- The fixed base of a robot arm. It stands on a carriage deck and carries the first joint's drive.
- Datum: deck face and joint axis, z up.
- Deck: flat 20 mm steel plate, which can be drilled and tapped.
- Drive: rests on the top at z = 232 with a collar of 190 mm, centred by a 146 mm pilot 10 mm long. Below that it is 138 mm across and hangs 126 mm down. Eight M6 screws on a 158 mm circle enter 16 mm from above. They are not evenly spaced: they stand at 45, 75, 135, 165, 225, 255, 315 and 345° from the x axis, counted from x towards y.
- Connector plate: 124 x 144 mm, upright, its face at x = 102, centred at z = 100. Four M4 screws at 108 x 124 mm. The parts behind it need an opening of 94 x 112 mm.
- Cables pass from that opening to the axis.
- Peak overturning moment: 700 N m.
- Indoors; 200 a year.

At 200 a year, a hollow body with a side window suits sand casting in A356, with one core that leaves through foot, top and window. The pattern parts through the axis.

The body is a 190 mm tube with 7 mm walls. With the window cut out and its boss ignored, the section modulus is about 103,000 mm³, so 700 N m gives under 7 MPa. The top thickens to a ring between the 146 mm bore and the outside, and takes M6 threads 18 mm deep.

The square foot measures 215 mm and takes four M12 screws on a square of 176 mm. The overturning moment adds about 700/(2×0.195) = 1.8 kN to each of two screws. Hardened washers in milled spots keep the heads from sinking into the aluminium, and two 8 mm dowels fix the position. The window is 96 x 116 mm, with a boss round it for the M4 threads.

The part in build123d (millimetres):

```python
"""Pedestal."""

import math
from functools import cache
from typing import NamedTuple
from build123d import *

class Screws(NamedTuple):
    """A set of screws: thread, length, the thickness that they clamp, their places on the joint face, and the washer under each head."""
    m: int
    length: int
    grip: float
    points: tuple
    kind: str = "ISO4762"
    washer: tuple = (0, 0, 0)


class Reducer(NamedTuple):
    """A hollow strain wave unit with its crossed roller bearing. Heights count from the seat of its flange."""
    od: int
    body: int
    depth: float
    out_z: int
    out_d: int
    in_z: float
    in_d: int
    bore: int
    shaft: int
    seal: tuple  # shaft, bore and width of the joint's dust seal, a slim one made to order
    flange_screws: Screws
    output_screws: Screws
    input_screws: Screws


def circle(pcd, count, start=0.0):
    turns = [math.radians(start + 360 * k / count) for k in range(count)]
    return tuple((pcd / 2 * math.cos(a), pcd / 2 * math.sin(a)) for a in turns)


def grid(xs, ys):
    return tuple((x, y) for x in xs for y in ys)


def row(pitch, count, middle=0.0):
    return tuple(middle + pitch * (k - (count - 1) / 2) for k in range(count))


def level(z, way=1, x=0, y=0):
    return Plane((x, y, z), x_dir=(1, 0, 0), z_dir=(0, 0, way))


def across(x, way=1, y=0, z=0):
    return Plane((x, y, z), x_dir=(0, way, 0), z_dir=(way, 0, 0))


PITCH = {3: 0.5, 4: 0.7, 5: 0.8, 6: 1, 8: 1.25, 10: 1.5, 12: 1.75, 16: 2}
CLEARANCE = {3: 3.4, 4: 4.5, 5: 5.5, 6: 6.6, 8: 9, 10: 11, 12: 13.5}
COUNTERBORE = {3: 6.5, 4: 8, 5: 10, 6: 11, 8: 15, 10: 18, 12: 22}
WASHER = {6: (6.4, 12, 1.6), 8: (8.4, 16, 1.6), 12: (13, 24, 2.5)}  # ISO 7089, hardened to 300 HV, under each cap head that bears on a casting
WASHER_SPOT = {6: 14, 8: 17, 12: 26}
J1_FACE = 312  # above the deck
SIZE_40 = Reducer(175, 140, 40, 30, 118, -48, 64, 46, 55, (160, 178, 7),
                  Screws(6, 30, 14, circle(158, 12, 15)), Screws(6, 20, 11, circle(88, 16)), Screws(4, 10, 4, circle(55, 6)))
PEDESTAL_D, PEDESTAL_WALL, PEDESTAL_FOOT, PEDESTAL_FOOT_T = 190, 7, 215, 18
J1_SEAT = J1_FACE - SIZE_40.out_z
J1_COLLAR = 50
J1_PILOT = 146
PEDESTAL_H = J1_SEAT - J1_COLLAR
PEDESTAL_SCREWS = Screws(12, 35, 15, grid(row(176, 2), row(176, 2)), washer=WASHER[12])
PEDESTAL_DOWEL, PEDESTAL_DOWELS = 8, grid((-92,), row(110, 2))
J1_FLANGE_SCREWS = SIZE_40.flange_screws._replace(points=SIZE_40.flange_screws.points[::3])
J1_HOUSING_SCREWS = Screws(6, 80, J1_COLLAR + SIZE_40.flange_screws.grip, tuple(p for p in SIZE_40.flange_screws.points if p not in J1_FLANGE_SCREWS.points))
WINDOW_X, WINDOW_Z, WINDOW_BOSS, WINDOW = 102, 100, (124, 144), (96, 116)
PANEL_T = 5
PANEL_SCREWS = Screws(4, 12, PANEL_T, grid(row(108, 2), row(124, 2)))
UP = (Align.CENTER, Align.CENTER, Align.MIN)
CUT = Mode.SUBTRACT


def outline(points, plane=Plane.XY):
    """A closed sketch. A third number rounds that corner, or chamfers it if it is negative."""
    if sum(a[0] * b[1] - a[1] * b[0] for a, b in zip(points, [*points[1:], points[0]])) < 0:
        points = points[::-1]
    with BuildSketch(plane) as sketch:
        Polygon(*[p[:2] for p in points], align=None)
        for x, y, size in [p for p in points if len(p) > 2]:
            corner = sketch.vertices().sort_by_distance((x, y, 0))[0]
            fillet(corner, size) if size > 0 else chamfer(corner, -size)
    return sketch.sketch


def turned(profile, plane=Plane.XY, mode=Mode.ADD):
    """Revolves a profile of (radius, height) about the plane's normal."""
    upright = Plane(plane.origin, x_dir=plane.x_dir, z_dir=-plane.y_dir)
    revolve(outline(profile, upright), Axis(plane.origin, plane.z_dir), mode=mode)


def rod(d, z0, z1, plane=Plane.XY, points=((0, 0),), mode=Mode.ADD):
    with Locations([plane.location * Pos(x, y, min(z0, z1)) for x, y in points]):
        Cylinder(d / 2, abs(z1 - z0), align=UP, mode=mode)


def bore(d, z0, z1, plane=Plane.XY, points=((0, 0),)):
    rod(d, z0, z1, plane, points, CUT)


def thread_depth(screws):
    return math.ceil(screws.length - screws.grip - screws.washer[2] + 1.5 * PITCH[screws.m])


def tap(screws, plane=Plane.XY, through=0):
    """Tapped holes below the joint face: through a wall, or blind with the drill going three pitches deeper."""
    bore(screws.m, -(through or thread_depth(screws)), 0, plane, screws.points)
    if not through:
        bore(screws.m - PITCH[screws.m], -thread_depth(screws) - 3 * PITCH[screws.m], 0, plane, screws.points)


def clear(screws, plane=Plane.XY, sink=0):
    """Clearance holes above the joint face, countersunk or counterbored; sink: the height of the metal over the heads' seats."""
    bore(CLEARANCE[screws.m], 0, screws.grip, plane, screws.points)
    if screws.kind == "ISO10642":
        with Locations([plane.location * Pos(x, y, screws.grip - 1.12 * screws.m) for x, y in screws.points]):
            Cone(0, 1.12 * screws.m + sink, 1.12 * screws.m + sink, align=UP, mode=CUT)
    elif sink:
        bore((WASHER_SPOT if screws.washer[2] else COUNTERBORE)[screws.m], screws.grip, screws.grip + sink, plane, screws.points)


def recess(d, depth):
    """A centring bore with its lead-in."""
    return [(0, 0), (d / 2 + 0.5, 0), (d / 2, -0.5), (d / 2, -depth), (0, -depth)]


def blend(part, radius):
    """Fillets the seam that the last feature made."""
    fillet(part.edges(Select.NEW), radius)


PRINT = 25


@cache
def pedestal_skin():
    r, half, slope = PEDESTAL_D / 2, PEDESTAL_FOOT / 2, math.tan(math.radians(1.2))
    with BuildPart() as skin:
        edge = half * (1 - slope)
        extrude(outline([(half, 0), (edge, half, 14), (-edge, half, 14), (-half, 0), (-edge, -half, 14), (edge, -half, 14)]), amount=PEDESTAL_FOOT_T + 3)
        extrude(outline([(-half - 1, PEDESTAL_FOOT_T), (0, PEDESTAL_FOOT_T + 2.5), (half + 1, PEDESTAL_FOOT_T), (half + 1, 30), (-half - 1, 30)], across(0)),
                amount=half + 1, both=True, mode=CUT)
        turned([(0, 10), (r + 7, 10), (r + 7, PEDESTAL_FOOT_T + 3), (r, PEDESTAL_FOOT_T + 5, 6), (r, PEDESTAL_H), (0, PEDESTAL_H)])
        w, h = WINDOW_BOSS[0] / 2, WINDOW_BOSS[1] / 2
        extrude(outline([(0, -h - 2), (w, -h, 10), (w, h, 10), (0, h + 2), (-w, h, 10), (-w, -h, 10)], across(WINDOW_X, z=WINDOW_Z)), amount=-50)
        blend(skin, 3)
    return skin.part


@cache
def pedestal_room():
    r, top = PEDESTAL_D / 2 - PEDESTAL_WALL, J1_PILOT / 2 - 3
    with BuildPart() as room:
        turned([(0, -PRINT), (r - 2, -PRINT), (r - 2, 20), (r, 30), (r, PEDESTAL_H - 34, 8), (top, PEDESTAL_H - 22, 3), (top, PEDESTAL_H + PRINT), (0, PEDESTAL_H + PRINT)])
        w, h = WINDOW[0] / 2, WINDOW[1] / 2
        extrude(outline([(0, -h - 2), (w, -h, 10), (w, h, 10), (0, h + 2), (-w, h, 10), (-w, -h, 10)], across(WINDOW_X + PRINT, z=WINDOW_Z)), amount=-70)
    return room.part


with BuildPart() as pedestal:
    add(pedestal_skin())
    add(pedestal_room(), mode=CUT)
    turned(recess(J1_PILOT, 30), level(PEDESTAL_H), CUT)
    tap(J1_HOUSING_SCREWS, level(PEDESTAL_H))
    clear(PEDESTAL_SCREWS, sink=8)
    bore(PEDESTAL_DOWEL, 0, 12, points=PEDESTAL_DOWELS)
    tap(PANEL_SCREWS, across(WINDOW_X, z=WINDOW_Z))

result = pedestal.part
```
